- Top joint of a removable spray lance under a drone's rear arm.
- Datum: the lower end face of a fixed tube, threaded M30 x 1.5 outside. All depths are below it.
- A union nut on that thread clamps the stem from below. Its lip is 3 mm thick with a 22.6 mm opening.
- A 3 mm pin stands 1.8 mm out of the end face at radius 10.5 mm and sets the lance's direction: the lance hangs to the side opposite the pin.
- Two plastic half shells close round the stem on a 22 mm bore, from 49 to 63 mm. Their inner rib, 19.4 mm across, lies between 56 and 60 mm. Two M3 x 8 screws come in from the sides at 52 mm, a quarter turn from the pin, through 4 mm of shell.
- A 10 mm hose and a 4 mm lead pass through.
- Carries about 0.4 kg, hanging 60 mm to one side, and 0.4 N·m of motor reaction.
- Chemicals, vibration. 40,000 a year.

Everything about this joint is round except its screw and pin holes, so it is turned from 6061-T6 bar and anodised. Plastic would creep under the nut.

A flange 27 mm across and 4 mm thick fits inside the M30 thread. The nut's lip catches it by 2.2 mm all round. Because the nut turns and the stem does not, hose and lead are not twisted when the lance comes off.

A 3.2 mm hole in the flange takes the pin. It resists the motor's reaction with 0.4 / 0.0105 = 38 N, and lets the lance go back in only one direction.

The 22 mm body has a 16 mm bore, which passes the hose and lead side by side, 14 mm together. But the brief's M3 x 8 screws are too long for it: 8 mm, less 4 mm of shell and 3 mm of wall, leaves 1 mm of each standing in the bore, where vibration would rub hose and lead against it. A wall thick enough for them would narrow the bore to 14 mm, with no play for hose and lead. So the lance's designer is asked to fit M3 x 6 instead; these end 1 mm short of the bore and still hold by 2 mm of thread. The groove for the shells' rib is 19 mm across and leaves a 1.5 mm wall. It carries the hanging weight, so the two M3 screws only hold the shells closed and stop them turning. The stem is 66 mm long and ends just below the groove.

CAD program (CadQuery, mm):

```python
"""Lance stem. z points up; the datum, the fixed tube's end face, lies at z = -148, and the pin on the +x side."""

import cadquery as cq

ADAPTER_END = -148
LANCE_PIN_R = 10.5

STEM_FLANGE, STEM_END, STEM_GROOVE = (27, ADAPTER_END - 4), -214, (19, -208, -204)
STEM_SCREW, STEM_BORE = -200, 16  # for M3 x 6 through the shells: longer screws would reach the hose and lead
STEM_PROFILE = [(10.5, STEM_END), (11, STEM_END + 0.5), (11, STEM_FLANGE[1]), (STEM_FLANGE[0] / 2, STEM_FLANGE[1]), (STEM_FLANGE[0] / 2, ADAPTER_END)]

stem = (
    cq.Workplane("XZ")
    .polyline([(STEM_BORE / 2, STEM_END), *STEM_PROFILE, (STEM_BORE / 2, ADAPTER_END)])
    .close()
    .revolve(360, (0, 0), (0, 1))
)

groove = (
    cq.Workplane("XY", origin=(0, 0, STEM_GROOVE[1]))
    .circle(24 / 2)
    .circle(STEM_GROOVE[0] / 2)
    .extrude(STEM_GROOVE[2] - STEM_GROOVE[1])
)

# Blind pin hole with a drill point
pin_r, pin_depth = 3.2 / 2, 2
pin_hole = (
    cq.Workplane("XZ", origin=(LANCE_PIN_R, 0, ADAPTER_END))
    .polyline([(0, 1), (pin_r, 1), (pin_r, -pin_depth), (0, -pin_depth - 0.6 * pin_r)])
    .close()
    .revolve(360, (0, 0), (0, 1))
)

# M3 screw holes, through both walls
screw_holes = cq.Workplane("XZ", origin=(0, 0, STEM_SCREW)).circle(3 / 2).extrude(12, both=True)

result = stem.cut(groove).cut(pin_hole).cut(screw_holes)
```
